We need the hollow shaft for a built-in robot motor, 5,000 rpm and 6 N m at peak. Positions run from the motor's mounting face, positive toward the reducer.

- Magnet ring, bore 51, bonded on from 8.5 to 31.5.
- Ball bearings 30 × 42 × 7 at −10 to −3 and 40 to 47. The first takes 270 N of thrust both ways; the second slides in its housing.
- Brake disc, −12 to −23, and encoder ring, −35 to −42: bore 30.06 with two flats, 28.06 across.
- The reducer's hub, bore 30.04, from 58 to 75. Its last 11 mm have two flats, 28.04 across, with set screws. Grease must not pass its round first 6 mm.
- A rubber shaft seal's lip runs between 53 and 58.

In one of the two axes that use the shaft, a slowly turning 22 mm cable tube passes through without touching. 120 a year.

The cable tube and the 30 mm bearings leave a thin ring. A 24 mm bore clears the tube by 1 mm all round. The thinnest wall, 1.85 mm, lies under the O-ring groove that stops the grease; there 6 N m gives only about 3 N/mm² of shear.

The shaft is turned from C45 and 118 mm long. A shoulder at −3 and a circlip groove behind the first bearing take the thrust in both directions. The magnet ring sits on a 51 mm seat against a collar.

The seal's lip runs at π × 0.03 × 5,000 / 60 = 7.9 m/s. Its 5 mm track is therefore induction hardened and ground, while the rest stays soft. C45 allows this local hardening.

Flats are milled at both ends, 27.9 mm across, so that disc, ring and hub slide on. The bearing journals are ground 0.012 mm over size for a light press fit.

CAD program (CadQuery, mm):

```python
"""Large rotor shaft."""

import cadquery as cq

LEAD_IN = 0.5
SHAFT_FIT = 0.012
FLATS, HUB_DEPTH = 2, 17  # what a shaft's two flats take off its diameter, and how far it enters a wave generator
HUB_LAND = 6


class HUB_RING:  # the O-ring that seals the reducer's hub on the shaft: its groove's depth and width; 22 % squeeze, 75 % fill
    deep, w = 1.15, 2


FLAT_PLAY = 0.1


class LARGE:
    stack = 23
    rotor_bore = 51
    journal = 30
    bore = 24
    sleeve_l = 48
    web = 11
    brake_l = 22
    tip = 75
    circlip = (29, 1.5)


STACK_Z = 8.5
SHIELD_L = 8
MOTOR_BEARING_W = 7
ENCODER_L = 11
SPIGOT_L = 1


def lathe(points):
    """Revolves an outline of (diameter, z) about z."""
    outline = [(d / 2, z) for d, z in points]
    return cq.Workplane("XZ").polyline(outline).close().revolve(360, (0, 0), (0, 1))


def fixed_bearing(m):
    """From and to. The brake's screws clamp its outer ring between the brake's spigot and a shim on the housing's shoulder; its inner ring lies between a circlip and the shaft's shoulder."""
    return SPIGOT_L - m.web, SPIGOT_L - m.web + MOTOR_BEARING_W


def circlip_groove(m):
    """Diameter, from and to."""
    groove, t = m.circlip
    low = fixed_bearing(m)[0] - t
    return groove, low, low + t + 0.1


def hub_land(m):
    """From and to. The tip's flats begin beyond it."""
    return m.tip - HUB_DEPTH, m.tip - HUB_DEPTH + HUB_LAND


def hub_groove(m):
    """Diameter, from and to. Its O-ring keeps the reducer's grease from the flats, and so from the shaft's bore."""
    low = hub_land(m)[0] + (HUB_LAND - HUB_RING.w) / 2
    return m.journal - 2 * HUB_RING.deep, low, low + HUB_RING.w


def shaft_tail(m):
    return m.web + m.brake_l + ENCODER_L - 1


def milled_flat(d):
    """How far the flats of a rotor shaft lie from its axis."""
    return (d - FLATS - FLAT_PLAY) / 2


m = LARGE

tail, d, c, rotor, top = -shaft_tail(m), m.journal + SHAFT_FIT, LEAD_IN, m.rotor_bore - 0.03, STACK_Z + m.stack
shoulder = fixed_bearing(m)[1]
shaft = lathe([
    (m.bore, tail),
    (d - 2 * c, tail),
    (d, tail + c),
    (d, shoulder),
    (d + 3, shoulder),
    (d + 3, STACK_Z - 3),
    (rotor + 4, STACK_Z - 3),
    (rotor + 4, STACK_Z),
    (rotor, STACK_Z),
    (rotor, top - c),
    (rotor - 2 * c, top),
    (d + 3, top),
    (d + 3, m.sleeve_l - SHIELD_L),
    (d, m.sleeve_l - SHIELD_L),
    (d, m.tip - c),
    (d - 2 * c, m.tip),
    (m.bore, m.tip),
])
for groove, low, high in (circlip_groove(m), hub_groove(m)):
    shaft = shaft.cut(lathe([(groove, low), (d + 1, low), (d + 1, high), (groove, high)]))

flat_y = milled_flat(m.journal) + d / 2
for low, high in ((tail, -m.web), (hub_land(m)[1], m.tip)):
    flats = (
        cq.Workplane("XY", origin=(0, 0, low))
        .pushPoints([(0, -flat_y), (0, flat_y)])
        .rect(d, d)
        .extrude(high - low)
    )
    shaft = shaft.cut(flats)

result = shaft
```
